A prosthetic forearm for a child has a decorative cover under it, which the child pulls off by hand; it carries only knocks and its own weight, in dry use. With x = 0 at the wrist band, x negative toward the elbow and z = 0 at the seam, it meets an upper cover 63 mm wide at x 0 and 95 mm at x −167, with a 0.3 mm gap, and a strip 16 mm wide with the holding magnets is bonded inside from x −125 to −36, its face at z −36.4. The strap inside reaches y ±42 near x −139, and a switch of 15 x 10.5 mm and a charge socket of 10.2 mm, both at x −13 and at y −7.5 and 6, must stay within reach from below; 100 are needed a year.

A large, thin, smooth shell that carries little suits sheet. I vacuum-form 2.5 mm ABS sheet over a raised tool, which is cheap enough for 100 a year and leaves a surface fit for paint. The sheet stretches to about 1.6 times its area, so the wall ends at about 1.5 mm on average, thicker at the keel and thinner toward the seam.

The shell has to lift off the tool, so its flanks lean in from the seam to the keel by 6° or more all along, and the lower edges are broadly rounded. The floor lies 38 mm below the seam. That puts its inner face at −36.5, a glue line from the magnet strip. At its widest the sleeve is 96 mm, which passes the strap.

Switch and socket share one opening, 30 mm wide and 28 mm long, routed in from the front edge with 5 mm corners. Two close holes would leave a weak web between them. The seam edge is trimmed 0.15 mm short, half of the gap.

The model, in CadQuery:

```python
"""Lower sleeve."""

import math
import cadquery as cq

SEAM = 0.3  # between covers
SLEEVE_L, SLEEVE_WALL, LOWER_DEPTH = 167, 1.5, 38
SLEEVE_ROWS = [  # x, crown, top crease y z, shoulder crease y z and its ease, flank y z, seam y, bilge y z and its ease, keel y
    (-175, 48, 11, 47.5, 33, 38, 3, 45, 19, 46.5, 44, -22, 13, 19),
    (-167, 47.5, 13, 47, 35, 35.5, 3, 46, 17.5, 47.5, 45, -22, 13, 20),
    (-150, 46, 17, 44.5, 39, 30.5, 3, 46.5, 14, 48, 45.5, -22, 13, 20),
    (-134, 43.5, 21, 41.5, 41, 26.5, 3, 45, 12, 46, 42, -22, 13, 19),
    (-118, 40.5, 22, 38, 39.5, 25, 2.5, 41, 12, 41.7, 34.5, -22, 12, 17),
    (-104, 37.5, 22, 35.5, 37, 23.5, 2, 37.7, 11, 38.3, 30.5, -22, 11, 16),
    (-76, 32, 21.5, 30, 34, 19.5, 1.5, 34.6, 9, 35.1, 27.5, -23, 10, 15),
    (-41, 25, 20.5, 23, 32.4, 13.5, 1.2, 32.8, 6.5, 33.2, 27, -25, 9, 15),
    (0, 16.5, 19.5, 15, 31, 7.5, 1, 31.3, 3.5, 31.5, 28, -27, 9, 17),
    (34, 9.5, 18.5, 8, 29.5, 3.5, 1, 29.7, 1.5, 29.8, 27, -27, 9, 17),
]
PORT_L, PORT_W, PORT_R = 28, 30, 5  # opening for switch and charge socket


def outline(corners, inset=0.0):
    """A wire through corners (u, v, ease), counter-clockwise, each eased over that length, drawn in by inset."""
    count = len(corners)
    points, eases = [cq.Vector(u, v) for u, v, _ in corners], [c[2] for c in corners]
    ways = [(points[(k + 1) % count] - points[k]).normalized() for k in range(count)]
    for k in range(count):
        a, b = ways[k - 1], ways[k]
        points[k] = points[k] + cq.Vector(-a.y - b.y, a.x + b.x) * (inset / (1 + a.dot(b)))
        if eases[k]:
            eases[k] = max(eases[k] - inset * a.cross(b).z / (1 + a.dot(b)), 0.4)

    def toward(k, j):
        way = points[j] - points[k]
        return points[k] + way.normalized() * min(eases[k], 0.47 * way.Length)

    edges = []
    for k in range(count):
        after = (k + 1) % count
        if eases[k]:
            edges.append(cq.Edge.makeBezier([toward(k, k - 1), points[k], toward(k, after)]))
        edges.append(cq.Edge.makeLine(toward(k, after), toward(after, k)))
    return cq.Wire.assembleEdges(edges)


def both_sides(half):
    """The corners of one side, and their mirror image in the first coordinate."""
    return half + [(-u, v, ease) for u, v, ease in reversed(half) if u]


def even(rows, count):
    """Rows at even steps, on curves that pass through the given ones without overshoot."""
    steps = [math.hypot(b[0] - a[0], b[1] - a[1]) for a, b in zip(rows, rows[1:])]
    rates = [[(v - u) / h for u, v in zip(a, b)] for a, b, h in zip(rows, rows[1:], steps)]
    slopes = [rates[0], *([2 * p * q / (p + q) if p * q > 0 else 0 for p, q in zip(a, b)] for a, b in zip(rates, rates[1:])), rates[-1]]
    out = []
    for i in range(count):
        s, k = i * sum(steps) / (count - 1), 0
        while k < len(steps) - 1 and s > steps[k]:
            s, k = s - steps[k], k + 1
        t, h = s / steps[k], steps[k]
        out.append([(1 + 2 * t) * (1 - t) ** 2 * a + t * (1 - t) ** 2 * h * p + t * t * (3 - 2 * t) * b + t * t * (t - 1) * h * q
                    for a, b, p, q in zip(rows[k], rows[k + 1], slopes[k], slopes[k + 1])])
    return out


def across(x, corners, inset=0.0):
    """A section (y, z, ease) square to x."""
    return outline(corners, inset).moved(cq.Plane.YZ((x, 0, 0)).location)


def lower_skin(inset=0.0, skirt=6):
    """The lower sleeve's body, with its flanks carried on above the seam."""
    sections = [
        across(x, both_sides([(keel, -LOWER_DEPTH, 5), (y5, z5, ease), (y4 + skirt * (y5 - y4) / z5, skirt, 0)]), inset)
        for x, *_, y4, y5, z5, ease, keel in even(SLEEVE_ROWS, 15)
    ]
    return cq.Workplane(obj=cq.Solid.makeLoft(sections))


def make_lower_sleeve():
    below_seam = (
        cq.Workplane("XY")
        .box(SLEEVE_L, 500, 60 - SEAM / 2, centered=(False, True, False))
        .translate((-SLEEVE_L, 0, -60))
    )
    port = cq.Workplane("XY").rect(2 * PORT_L, PORT_W).extrude(-60).edges("|Z").fillet(PORT_R)
    return lower_skin().intersect(below_seam).cut(lower_skin(SLEEVE_WALL)).cut(port)


result = make_lower_sleeve()
```
